Please design the core under a specimen cup: it rides on a lifting rod and lets a load cell feel the axial force only. One a year.

z = 0 is the lower end of a ball spline nut, 30 x 50, with a keyway 4 wide from z = 12 to 38. The rod is a 20 mm spline up to z = 48.5, then 15 mm round up to 59.3, with a groove 11 across from z = 50 to 56.5. On its tip stand a load cell 20 x 7, a 1 mm shim and 6.2 mm of disc springs. A 3 mm lid closes them in, and the cup above is fixed through it by four M4 on a 32 mm circle, reaching in 11 mm. The cell's lead leaves sideways at z = 63.3.

Axial load is 1,000 N; past 1.5 mm of spring travel the cell must be spared. Shear of 265 N acts at z = 122. The cup must not lift off the rod. Room: the cup's bore, 44.5 mm diameter, with a groove 5 wide in its wall for the lead.

The shear bends the joint with 265 x 0.097 = 26 N m about the nut's middle, so the nut must sit in a stiff, true bore. The hub is turned from 6061, 44 across and 73.5 tall, with 7 mm of wall round the nut.

From below, a 30 mm seat is 50 deep and ends at a web. The rod's round end passes the web through a 15.5 mm hole, but the 20 mm spline cannot: after 1.5 mm of spring travel it meets the web, and the cell takes no more. From above, a 20.3 mm room, 15 deep, holds cell, shim and springs level with the top.

Two M4 set screws at z = 18 and 32 enter the nut's keyway. A third at z = 54 reaches into the rod's groove and keeps the hub on. The lead lies in a 5 mm slot, open at the top, so the cell drops in with its cable attached. Four M4 threads take lid and cup.

CAD program (CadQuery, mm):

```python
"""Cup hub. Rides on the lift rod by a spline nut, which takes shear, bending and torque: only the axial load reaches the load cell.
Cell and springs drop in from above, and the web under them is the overload stop."""

import cadquery as cq

PITCH = {3: 0.5, 4: 0.7, 5: 0.8, 6: 1, 8: 1.25, 10: 1.5, 14: 1.5}  # M14 with its fine pitch
TAP_DRILL = {3: 2.5, 4: 3.3, 5: 4.2, 6: 5, 8: 6.8, 14: 12.5}
LEAD = 0.5  # lead-in chamfer of every fit
TAP_RUNOUT = 3  # pitches of drilled hole under a blind thread
SPLINE_NUT = 30
CUP_NUT_L = 50
NUT_SCREWS = (18, 32)  # two M4 in the spline nut's keyway
CUP_HUB_D = 44
CUP_HUB_H = 73.5
CUP_PCD = 32
CUP_THREAD = 12.5
CELL_SEAT = 20.3
WEB_BORE = 15.5
WEB_TOP = 58.5
KEEPER_Z = 54
LEAD_WAY, LEAD_FLOOR = 5, 55  # the load cell's lead lies in a slot that is open at the hub's top, and in a groove of the cup


def drilled_depth(d, thread):
    return thread + TAP_RUNOUT * PITCH[d]


r = CUP_HUB_D / 2
lead_slot = cq.Workplane("XY", origin=(0, 0, LEAD_FLOOR)).box(
    LEAD_WAY, CUP_HUB_D, CUP_HUB_H, centered=(True, False, False)
)
nut_screws = cq.Workplane("YZ").pushPoints([(0, z) for z in NUT_SCREWS]).circle(4 / 2).extrude(-r)
keeper = cq.Workplane("YZ").center(0, KEEPER_Z).circle(4 / 2).extrude(r)

hub = (
    cq.Workplane("XY")
    .circle(r)
    .extrude(CUP_HUB_H)
    .faces("<Z")
    .workplane()
    .hole(SPLINE_NUT, CUP_NUT_L)
    .faces(">Z")
    .workplane()
    .cboreHole(WEB_BORE, CELL_SEAT, CUP_HUB_H - WEB_TOP)
    .faces("<Z or >Z")
    .edges()
    .chamfer(LEAD)
    .cut(lead_slot)
    .faces(">Z")
    .workplane()
    .polarArray(CUP_PCD / 2, 45, 360, 4)
    .cboreHole(TAP_DRILL[4], 4, CUP_THREAD, drilled_depth(4, CUP_THREAD))
    .cut(nut_screws)
    .cut(keeper)
)

result = hub
```
